A toy robot's white chest needs a contrasting cover that also holds a light bar's lens in place. The chest is 49 mm wide at its seam and narrows by 0.6 degrees a side to about 48.4 mm at its face, which has 2.2 mm edge radii and leans back 19 degrees toward the top; x runs across and y up from the torso's middle, and the face ends at y = 30 and -12.8. Its 1.5 mm wall has four 2.2 mm holes, square to the torso's vertical seam, at (±17.5, 13.5) and (±16, 3). The lens, 28 × 4.8 mm with round ends, is centred at y = -4.3 and stands 1.4 mm above the face; its flange, 1.1 mm wider all round, lies flush with the face and must not come out. On the flanks, side panels begin 2.5 mm behind the face. Fingers will pick at the edges. The yearly need is 200,000.

ABS suits a visible cover and bonds to a chest of the same plastic with solvent cement, so no screw shows. It is injection moulded.

Four 2 mm pegs fit the 2.2 mm holes. They are 3 mm long, so they pass the sloping wall and leave about 1.4 mm inside. They point square to the seam rather than to the sloping face, and the mould opens along them.

The upper band runs from y = 8.8 to 24.4 and stands 2.4 mm proud. It wraps 2.2 mm round the flanks, which hides its edge from fingernails and stays short of the side panels. The inside of each return stands 0.15 mm clear of the flank, which leaves it about 0.8 mm thick. Without this clearance, a chest only 0.1 mm a side over size could hold the band some 0.6 mm off the face and spoil the cemented joint.

Below it a thinner bib, 35.8 mm wide and 1.1 mm proud, surrounds the lens with 0.1 mm of clearance a side. It covers the lens flange all round, so the lens can't leave once the panel is cemented. A shallow slot decorates the band. Its walls open toward the front by 1 degree a side. If they tapered like those of the lens's opening, the slot would be 0.01 mm a side narrower at the mouth than at the floor, and would drag on the mould.

The part in CadQuery (millimetres):

```python
"""Chest panel."""

import math
import cadquery as cq


def sin(angle):
    return math.sin(math.radians(angle))


def cos(angle):
    return math.cos(math.radians(angle))


def tan(angle):
    return math.tan(math.radians(angle))


DRAFT = 1  # outer walls
CORE_DRAFT = 0.6  # ribs, bosses and bores
TORSO_W, TORSO_H, TORSO_EDGE = 24.5, 30, 2.2
TORSO_TOP, TORSO_WAIST = 22.2, (37.1, -12.8)
CHEST_SLOPE = math.degrees(math.atan2(TORSO_WAIST[0] - TORSO_TOP, TORSO_H - TORSO_WAIST[1]))
CHEST_Z = TORSO_TOP + TORSO_H * tan(CHEST_SLOPE)
BAND_W, BAND_PROUD, BAND_RETURN, BAND_LOW, BAND_HIGH = 25.2, 2.4, 2.2, 8.8, 24.4
BAND_PLAY = 0.15  # between each return and the chest's flank, so that the band seats on the face
BAND_SLOT, BAND_SLOT_Y = (5, 1.1), 11.5
BIB_W, BIB_PROUD, BIB_LOW = 17.9, 1.1, -9.2
BAR = (28, 4.8)
BAR_Y = -4.3
CHEST_PEGS, PEG_D, PEG_L = [(x * way, y) for x, y in ((17.5, 13.5), (16, 3)) for way in (1, -1)], 2, 3
CHEST = cq.Plane(origin=(0, 0, CHEST_Z), xDir=(1, 0, 0), normal=(0, sin(CHEST_SLOPE), cos(CHEST_SLOPE)))  # the sloping face of a torso half

# drafted outlines rise from ROOT_Z, narrowing along the pull
ROOT_Z, RISE = TORSO_TOP / 2, 1.5 * TORSO_TOP


def chest_layer(start, end):
    """All between two heights over the sloping face."""
    return cq.Workplane(CHEST).workplane(offset=start).rect(4 * TORSO_W, 4 * TORSO_H).extrude(end - start)


def band_outline(grow):
    """The corners of the band's plan, about its middle."""
    return [
        (x * (1.5 * BAND_W + grow), y * ((BAND_HIGH - BAND_LOW) / 2 + grow))
        for x, y in ((1, -1), (1, 1), (-1, 1), (-1, -1))
    ]


# the chest of the torso, widened by the play on each side
width = TORSO_W + BAND_PLAY
torso_plan = (
    cq.Workplane("XZ")
    .workplane(offset=-2 * TORSO_H)
    .polyline([(way * (width - z * tan(CORE_DRAFT)), z) for way, z in ((1, -8), (1, 45), (-1, 45), (-1, -8))])
    .close()
    .extrude(4 * TORSO_H)
)
torso = (
    cq.Workplane("ZY")
    .workplane(offset=-2 * TORSO_W)
    .polyline([(0, TORSO_WAIST[1]), TORSO_WAIST, (TORSO_TOP, TORSO_H), (0, TORSO_H)])
    .close()
    .extrude(4 * TORSO_W)
    .intersect(torso_plan)
    .faces(">Z")
    .edges("<X or >X")
    .fillet(TORSO_EDGE)
)

# blind, so its walls open toward the front
slot_tip = CHEST_Z - BAND_SLOT_Y * tan(CHEST_SLOPE)
slot_rise = 2 * TORSO_TOP - slot_tip
slot_grow = slot_rise * tan(DRAFT)
slot = (
    cq.Workplane("XY", origin=(0, BAND_SLOT_Y, slot_tip))
    .slot2D(*BAND_SLOT)
    .workplane(offset=slot_rise)
    .slot2D(BAND_SLOT[0] + 2 * slot_grow, BAND_SLOT[1] + 2 * slot_grow)
    .loft(ruled=True)
    .intersect(chest_layer(BAND_PROUD - 0.9, BAND_PROUD + 1))
)

# the band's returns lean in by 0.3 and run into its front through a radius of 3
lean = math.degrees(math.atan2(0.3, BAND_PROUD + BAND_RETURN))
arc_x = BAND_W - 0.3 - 3 * (1 - sin(lean)) / cos(lean)
side, middle, front = [
    (arc_x + 3 * cos(angle), BAND_PROUD - 3 + 3 * sin(angle)) for angle in (lean, (lean + 90) / 2, 90)
]
band_profile = (
    cq.Sketch()
    .segment((BAND_W, -BAND_RETURN), side)
    .arc(side, middle, front)
    .segment(front, (-front[0], front[1]))
    .arc((-front[0], front[1]), (-middle[0], middle[1]), (-side[0], side[1]))
    .segment((-side[0], side[1]), (-BAND_W, -BAND_RETURN))
    .segment((-BAND_W, -BAND_RETURN), (BAND_W, -BAND_RETURN))
    .assemble()
)
band_section = cq.Workplane(cq.Plane(CHEST.origin, CHEST.xDir, CHEST.yDir * -1)).placeSketch(band_profile)
band_plan = (
    cq.Workplane("XY", origin=(0, (BAND_HIGH + BAND_LOW) / 2, 2 * TORSO_TOP))
    .polyline(band_outline(-0.2))
    .close()
    .workplane(offset=-RISE)
    .polyline(band_outline(RISE * tan(DRAFT) - 0.2))
    .close()
    .loft(ruled=True)
)
band = (
    band_section.extrude(-TORSO_H)
    .union(band_section.extrude(TORSO_H))
    .intersect(band_plan)
    .edges()
    .filter(lambda e: CHEST.toLocalCoords(e.Center()).z > -BAND_RETURN + 0.1 and e.BoundingBox().ylen < 3)
    .chamfer(0.4)
    .cut(slot)
)

bib_grow = RISE * tan(CORE_DRAFT) - 0.1
bib = (
    cq.Workplane("XY", origin=(0, (BAND_LOW + 4 + BIB_LOW) / 2, ROOT_Z))
    .rect(2 * BIB_W - 2 * 3, BAND_LOW + 4 - BIB_LOW - 2 * 3)
    .offset2D(3 + bib_grow)
    .extrude(RISE, taper=CORE_DRAFT)
    .intersect(chest_layer(-0.5, BIB_PROUD))
)

bar_grow = RISE * tan(CORE_DRAFT)
bar = (
    cq.Workplane("XY", origin=(0, BAR_Y, ROOT_Z))
    .slot2D(BAR[0] + 2 * bar_grow, BAR[1] + 2 * bar_grow)
    .extrude(RISE, taper=CORE_DRAFT)
    .intersect(chest_layer(-1, BIB_PROUD + 1))
)

panel = band.union(bib).cut(torso).cut(bar)
for x, y in CHEST_PEGS:
    root = CHEST_Z - y * tan(CHEST_SLOPE)
    length = PEG_L + 0.6
    peg = cq.Solid.makeCone(PEG_D / 2, PEG_D / 2 + length * tan(CORE_DRAFT), length, cq.Vector(x, y, root - PEG_L))
    panel = panel.union(cq.Workplane(obj=peg))

result = panel
```
